In the palm of a fingerless glove sits a flat radio sensor, pressed when the fist closes. It lies in a well behind an oval hole in the cloth. Something has to cover it.

Datum: the centre of the hole.

- The hole is 34.4 mm wide and 44.4 mm long, with round ends. The sensor's key is in the middle, standing level with the cloth.
- The key moves 0.45 mm; the cover must pass a light press on to it.
- The sensor, 34 x 44 mm, has to come out for a new battery, without cutting a seam.
- On one side the edge of the thumb hole runs 28 mm from the datum.
- The cover is sewn to the glove; a stitch row needs 1.5 mm from its edge, and cloth beneath.
- Flexed with the palm, worn against a damp hand.
- 30,000 a year.

A rigid lid would spread the press and stiffen the palm. Stretch cloth 1.5 mm thick gives way over the key, and it can also stretch aside: sewn on three sides and left open toward the thumb, it lets the sensor be lifted out.

The size follows from the hole. At 48 x 54 mm the cover laps it by 6.8 mm at the sides and 4.8 mm at the ends, so a row 1.5 mm from the edge still has over 3 mm of glove between it and the hole. The thumb hole stays 4 mm clear.

Corners of 20 mm radius follow the round ends of the hole, which keeps the lap even and leaves no corner to curl up in the palm. It is one die-cut piece.

The part in FreeCAD (millimetres):

```python
"""Mirror pad. Sewn on three sides; stretched open on the thumb's side, it lets the sensor be lifted out of its well."""

import FreeCAD as App
import Part
from FreeCAD import Vector

CLOTH_T = 1.5
MIRROR_PAD = (48, 54, 20)

width, length, radius = MIRROR_PAD
pad = Part.makeBox(width, length, CLOTH_T, Vector(-width / 2, -length / 2, 0))
corners = [e for e in pad.Edges if e.BoundBox.ZLength > CLOTH_T / 2]

result = pad.makeFillet(radius, corners)
Part.show(result)
```
